Under a machine's desk top, a drag chain 54 mm wide and 38 mm high lies along a slot of 545 x 70 mm and rises through it to a moving axis; this piece carries the chain and keeps drips and dust from the slot off the electrics below. Measured from the slot's left end and from the rear face of a 50 mm frame rail in front of it, the slot's and the chain's centre line is 50 mm back, the chain's fixed end takes two M4 screws 484 mm along, 40 and 60 mm back, and its foot lies 87.5 mm below the desk top's underside. Lines leave at the right, past the chain's end at 526 mm; the next rail is 198 mm behind the first, the chain with its lines pulls with less than 50 N, and 200 are needed a year.

The piece has to be a floor for the chain and a shield at once, so it is a U channel that reaches up to the desk top. Its ends are closed by separate plates.

It is DC01 sheet, 2.28 mm thick, cut by laser and bent twice with an inside radius of 3 mm. The front wall lies against the frame rail and is welded to it, so no extra brackets are needed.

The channel is 110 mm wide outside and 105.4 inside. That leaves the chain about 21 mm in front and 31 mm behind, and covers the slot's full width. It is 600 mm long: 545 for the slot, and enough beyond it that the lines have 74 mm between the chain's end and the trough's end to turn towards their outlet.

Two 5.4 mm holes in the floor take M4 clinch nuts from below, so the chain's end is screwed down from above, through the slot.

The part in CadQuery (millimetres):

```python
"""Chain trough."""

import cadquery as cq

SKIN = 1.52
BRACKET = 2.28
BEND_R = 3
TUBE = 50
CLINCH = {4: (5.4, 7.9), 5: (6.4, 8.7)}
DESK_Z = 670
FRAME_Z = DESK_Z - SKIN
COLUMN_Y = 880
LINK_PITCH = 46
LINK_H = 38
CHAIN_X, CHAIN_Y, CHAIN_Z = -94, 980, 600  # the fixed end
LINK_HOLES = [(LINK_PITCH / 2, -10), (LINK_PITCH / 2, 10)]
TROUGH_X, TROUGH_L, TROUGH_W, TROUGH_Y = -555, 600, 110, COLUMN_Y + TUBE
TROUGH_Z = CHAIN_Z - LINK_H / 2


def shifted(points, dx, dy):
    return [(x + dx, y + dy) for x, y in points]


height = FRAME_Z - TROUGH_Z

channel = (
    cq.Workplane("XY", origin=(0, BRACKET, 0))
    .box(TROUGH_L, TROUGH_W - 2 * BRACKET, height, centered=False)
    .edges("|X and <Z")
    .fillet(BEND_R)
)
holes = (
    cq.Workplane("XY")
    .pushPoints(shifted(LINK_HOLES, CHAIN_X - TROUGH_X, CHAIN_Y - TROUGH_Y))
    .circle(CLINCH[4][0] / 2)
    .extrude(-BRACKET)
)

result = (
    cq.Workplane("XY", origin=(0, 0, -BRACKET))
    .box(TROUGH_L, TROUGH_W, height + BRACKET, centered=False)
    .edges("|X and <Z")
    .fillet(BEND_R + BRACKET)
    .cut(channel)
    .cut(holes)
)
```
